A motor drive's circuit board gets rid of its heat into the rim of the aluminium motor cup below it. This piece fills the gap between them.

- Datum: the motor axis, at the top of the rim.
- The rim is a flat ring, 56 mm inside and 74 mm outside, with a 0.4 mm chamfer on its outer edge.
- The board lies 0.4 mm above it, on four steel shims 6 mm across, on a 65 mm circle at 45°, 135°, 225° and 315°.
- Sensor gaps under the board depend on that height, so the shims alone must set it.
- The piece must insulate electrically and stay in contact as board and cup warm up.
- It must come away when the board is changed.
- 200 a year.

Paste would fill the gap too, but it is messy when a board is changed. A filled silicone sheet conducts heat, insulates and lifts off clean.

The sheet is 0.5 mm thick. Screwing the board down on its shims squeezes it by a fifth, to 0.4 mm, so it presses on both faces while steel sets the height.

The pad covers the whole rim, 56 to 74 mm. Four slots along the ring, 10 mm long and 7 mm wide, take the shims and leave 1 mm of sheet on each side. About 1,510 mm² lies on the flat inside the chamfer. Even at a modest 1 W/(m·K), the resistance is 0.0004 / (1 × 0.00151) = 0.265 K/W.

Holes just as wide as the shims would be too tight. A hole cut slightly small or off its place, or an edge that bulges as the sheet is squeezed, leaves silicone caught on a shim, and the board then sits too high. Round 7 mm holes would give 0.5 mm of room, which is enough for the cutting but not for the bulge. Silicone keeps its volume, so a ring 9 mm wide that is squeezed from 0.5 to 0.4 mm can push out its free edges by about 4.5 × 0.1 / 0.4 = 1.1 mm. The slots give 2 mm at their ends, where the sheet is wide. Beside them the 1 mm strips bulge by only about 0.5 × 0.1 / 0.4 = 0.13 mm, and 0.5 mm of room is enough.

It is a flat outline, simply cut from sheet.

The model, in CadQuery:

```python
"""Thermal pad."""

import cadquery as cq

CUP_OD = 74
CUP_MOUTH = 56
PAD_T = 0.5
SHIM_SLOT = (10, 7)  # along the ring and across it; clears a 6 mm shim when the squeezed sheet bulges
BOARD_PCD = 65
SHELL_TURN = 45  # angle of the first shim; the others follow in steps of 90 degrees


result = (
    cq.Workplane("XY")
    .circle(CUP_OD / 2)
    .circle(CUP_MOUTH / 2)
    .polarArray(BOARD_PCD / 2, SHELL_TURN, 360, 4)
    .slot2D(*SHIM_SLOT, angle=90)
    .extrude(PAD_T)
)
```
